The shelf for a lunar rover's electronics slides into a case behind its tail, and this part closes the case's rear end against dust. The case is 880 mm wide and stands between heights of 450 and 900 mm, with its lower corners cut away; a foam gasket, 2 mm thick when squeezed, lies on its rim. M6 threads wait at a height of 674 mm, 417 mm to either side of the middle, and at heights of 461 and 894 mm, in the middle and 260 mm to either side. A grab handle with feet 220 mm apart is welded on at a height of 690 mm and may be pulled with 830 N; two ends are made a year.

The shelf slides in through this end, so it has to be screwed. A flat plate would seal, but its long upright edges would flap and catch a suit. I bend both sides forward by 60 mm: they stiffen the plate and shield the gasket from thrown dust. They stand 7 mm clear of the case, so that only the gasket sets the fit, and their free corners are rounded to 25 mm.

It is 5 mm 5052, 904 mm wide and 460 mm tall, 5 mm beyond the case above and below. Eight holes of 7.5 mm leave the M6 screws some play.

The handle's pull bends the plate between its upper and lower screws. If 440 mm of width share it, that is 830 × 433 / 4 / 660 = 136 MPa in 3 mm sheet. Hard sheet takes this, but beside the handle's welds it softens and yields at about 65 MPa, so 3 mm would be too weak by half. At 5 mm the stress comes down to 830 × 433 / 4 / 1833 = 49 MPa, and a pull test must confirm it. The M6 screws must be changed to 16 mm long ones, which puts 16 - 5 - 2 = 9 mm in the threads; the present 12 mm screws would leave only 5 mm.

CAD program (build123d, mm):

```python
"""Case end."""

from build123d import *

COVER_HOLE = 7.5
SKIN = 3
BELLY_Z = 450
SHELF_Z = 700
SHELF_T = 4
CASE_Y = 440
CASE_TOP = 900
CASE_LEDGE = (20, 12)
SHELF_LEDGE = (40, 12)
HEAT_SWITCH = (32, 16)
SHELF_LEDGE_Y, SHELF_LEDGE_Z = CASE_Y - SKIN - SHELF_LEDGE[0] / 2, SHELF_Z - SHELF_T - HEAT_SWITCH[1] - SHELF_LEDGE[1] / 2
DOWN = (Align.CENTER, Align.CENTER, Align.MAX)
CUT = Mode.SUBTRACT


def outline(points, plane=Plane.XY):
    """A closed outline; a third number rounds that corner."""
    with BuildSketch() as sketch:
        with BuildLine():
            Polyline(*[p[:2] for p in points], close=True)
        make_face()
        for x, y, radius in (p for p in points if len(p) == 3):
            fillet(sketch.vertices().sort_by_distance((x, y, 0))[0], radius)
    face = sketch.sketch.face()
    return plane * (face if face.normal_at().Z > 0 else -face)


def folded(points, t, plane=Plane.XY):
    """Section of a bent sheet: the points are one face, the metal lies to their left, and the inside radius is 1.5 t."""
    line = [Vector(*p) for p in points]
    ways = [(b - a).normalized() for a, b in zip(line, line[1:])]
    near, far = [], []
    for k, p in enumerate(line):
        a, b = ways[max(k - 1, 0)], ways[min(k, len(ways) - 1)]
        q, turn = p + Vector(-a.Y - b.Y, a.X + b.X) * (t / (1 + a.dot(b))), a.cross(b).Z
        radii = [(), ()] if abs(turn) < 1e-6 else [(2.5 * t,), (1.5 * t,)][:: 1 if turn > 0 else -1]
        near.append((p.X, p.Y, *radii[0]))
        far.append((q.X, q.Y, *radii[1]))
    return outline(near + far[::-1], plane)


def drill(points, d, plane=Plane.XY, depth=None):
    """Holes through all, or so deep below the plane."""
    with Locations(*[plane.location * Pos(*p) for p in points]):
        if depth:
            Cylinder(d / 2, depth, align=DOWN, mode=CUT)
        else:
            Cylinder(d / 2, 4000, mode=CUT)


END_BAR_SCREWS = (-260, 0, 260)
END_BAR_Z = BELLY_Z + SKIN + 8
END_SCREWS = [(side * SHELF_LEDGE_Y, SHELF_LEDGE_Z) for side in (1, -1)] + [(y, z) for y in END_BAR_SCREWS for z in (END_BAR_Z, CASE_TOP - CASE_LEDGE[1] / 2)]
CASE_END_LAP = 5
CASE_END_T = 5  # 3 would yield beside the handle's welds

y = CASE_Y + 7 + CASE_END_T  # the sides stand 7 clear of the case
with BuildPart() as end:  # screwed on, so that the shelf slides in after painting
    extrude(folded([(60, y), (-CASE_END_T, y), (-CASE_END_T, -y), (60, -y)], CASE_END_T, Plane.XY.offset(BELLY_Z - CASE_END_LAP)), CASE_TOP - BELLY_Z + 2 * CASE_END_LAP)
    fillet(end.edges().filter_by(Axis.Y).group_by(Axis.X)[-1], 25)
    drill(END_SCREWS, COVER_HOLE, Plane.YZ)

result = end.part
```
